Two loose 27 mm balls are to run round on this spinning tray, inside a toy's clear dome. Zero is the joint plane of the column that carries it; sizes in mm.

The upper column stands at zero. Its radius is 18.9 there and 19.0 at +9, with a 1.2 chamfer at the foot. Its spigot, of 16.35 radius, passes down through the tray and has two opposite notches, 2.2 wide. The lower column's top face, from radius 16.45 to 18.25, lies at -1.5, and the two columns clamp the tray between them.

The dome's inside radius is about 60 at +13. Its ceiling is at +38 near the column and +34 at radius 45. Other balls jump below, with their tops at -14 when seated and -4 when lying loose, and must not mix with these. Balls weigh about 4 g. At low speed they should roll back inward. 100,000 a year.

The tray must carry balls round, keep them from falling past its edge, and leave height for those below. It is a saucer, injection moulded in ABS, with walls near 2 mm.

Its rim has a radius of 49.5 mm, which leaves about 10 mm to the dome, far less than a ball. The floor starts at +9 beside the column and rises gently, then more steeply, to +13.5 at the rim, so slow balls roll back inward. A ball by the column reaches about +37, just under the ceiling. Raising the floor also gives the lower balls more room to jump.

Below the floor, a hub cups the column's foot over 9 mm with 0.1 mm of clearance, which keeps the wide saucer square to the axis. At its bottom is a 1.5 mm ring that fills the gap between the columns. Two 2 mm keys on it enter the spigot's notches and make the dish turn with them.

The part in CadQuery (millimetres):

```python
"""Dish."""

from math import radians, tan
import cadquery as cq

WALL = 2
THIN = 1.8
LEAST_DRAFT = 0.6
GAP = 0.1
KEY_W = 2
LEAD_IN = 1.2  # chamfers on what is put together unseen
COLUMN_R, LOWER_R = 19, 18.25
DISH_SEAT_T = 1.5
DISH_R, DISH_FLOOR, DISH_RIM, DISH_LIP, DISH_ROUND = 49.5, 9, 13.5, 2.5, 80
SPIGOT_R = LOWER_R - THIN - GAP


def lean(height, angle):
    return abs(height) * tan(radians(angle))


def section(*corners):
    """A polygon; a third number rounds that corner."""
    points = [corner[:2] for corner in corners]
    sketch = cq.Sketch().polygon(points + points[:1])
    for x, y, radius in (corner for corner in corners if len(corner) == 3):
        sketch = sketch.reset().vertices(cq.selectors.NearestToPointSelector((x, y, 0))).fillet(radius)
    return sketch.reset()


def revolved(*corners):
    """Revolves a half section of (radius, height) corners about z."""
    return cq.Workplane("XZ").placeSketch(section(*corners)).revolve(360, (0, 0, 0), (0, 1, 0))


def ribs(count, inner, outer, width, root, tip, start=0):
    """Radial ribs or keys, drafted from root to tip."""
    return (
        cq.Workplane("XY", origin=(0, 0, root))
        .polarArray((inner + outer) / 2, start, 360, count)
        .rect(outer - inner, width)
        .extrude(tip - root, taper=LEAST_DRAFT)
    )


knee_r, knee_z, bore = (DISH_R + COLUMN_R) / 2, DISH_FLOOR + 0.7, COLUMN_R + GAP
foot_r = bore - lean(DISH_FLOOR, LEAST_DRAFT)
dish = revolved(
    (SPIGOT_R + GAP, 0), (SPIGOT_R + GAP, -DISH_SEAT_T), (LOWER_R, -DISH_SEAT_T),
    (foot_r + THIN, LEAD_IN, 3), (bore + THIN, DISH_FLOOR - WALL, 1),
    (knee_r, knee_z - WALL, DISH_ROUND), (DISH_R, DISH_RIM - DISH_LIP, 1), (DISH_R, DISH_RIM, 1),
    (knee_r, knee_z, DISH_ROUND - WALL), (bore, DISH_FLOOR), (foot_r, LEAD_IN), (foot_r - LEAD_IN, 0),
)
dish = dish.union(ribs(2, SPIGOT_R - THIN, SPIGOT_R + 1, KEY_W, 0, -DISH_SEAT_T, 90))

result = dish
```
